- Holds the inner ring of a crossed roller bearing on the output hub of a robot's elbow.
- Bearing, top face at height 0: inner ring 50 mm bore and 63.8 mm outside. The outer ring begins at 64.8 mm and turns against it.
- Hub: ends 0.1 mm below height 0, with twelve M3 threads on a 42 mm circle. A 32 mm boss rises from its middle.
- Above: the floor of the reducer's flexible cup, at height 7.5, fixed to the same hub.
- Worst tilting moment through the bearing: 240 N m.
- Runs in grease, and must not work loose; 400 needed a year.

There are 7.5 mm between bearing and cup, and the ring has to fit in there with its screw heads. It is 5.8 mm thick. Counterbores leave 2.6 mm under each head, and the 3 mm heads end 0.2 mm below the surface. That keeps 1.7 mm of air to the cup.

The outside is 57 mm. The ring laps the bearing's inner ring by 3.5 mm all round and stays almost 4 mm from the outer one. The bore is 32.2 mm, so it drops over the boss. Because the hub ends 0.1 mm low, the ring bears on the bearing and not on the hub.

At the worst moment one screw sees 2 × 240 / (12 × 0.021) = 1.9 kN, against about 2.2 kN of preload. That margin is small, so all twelve threads are used. C45 steel keeps the thin section under the heads stiff. The ring is parted from bar, drilled, counterbored and blackened.

CAD program (CadQuery, mm):

```python
"""J2 clamp ring."""

import cadquery as cq

EDGE = 0.4  # broken edges of turned pieces
CLEAR = {3: 3.4, 4: 4.5, 5: 5.5, 8: 9}  # ISO 273 medium

# size 20
BOSS = 32  # flexspline boss: outside
BORE = 50  # crossed roller bearing
CLAMP_PCD = 42  # of the ring that clamps the bearing on the hub
CLAMP_RING, CLAMP_SEAT, CLAMP_COUNTERBORE, CLAMP_SCREWS = 5.8, 2.6, 6, 12

clamp = (
    cq.Workplane("XY")
    .circle((BORE + 7) / 2)
    .circle((BOSS + 0.2) / 2)
    .extrude(CLAMP_RING)
    .edges("%CIRCLE")
    .chamfer(EDGE)
)

clamp = (
    clamp.faces(">Z")
    .workplane(origin=(0, 0, CLAMP_RING))
    .polarArray(CLAMP_PCD / 2, 15, 360, CLAMP_SCREWS)
    .cboreHole(CLEAR[3], CLAMP_COUNTERBORE, CLAMP_RING - CLAMP_SEAT)
)

result = clamp
```
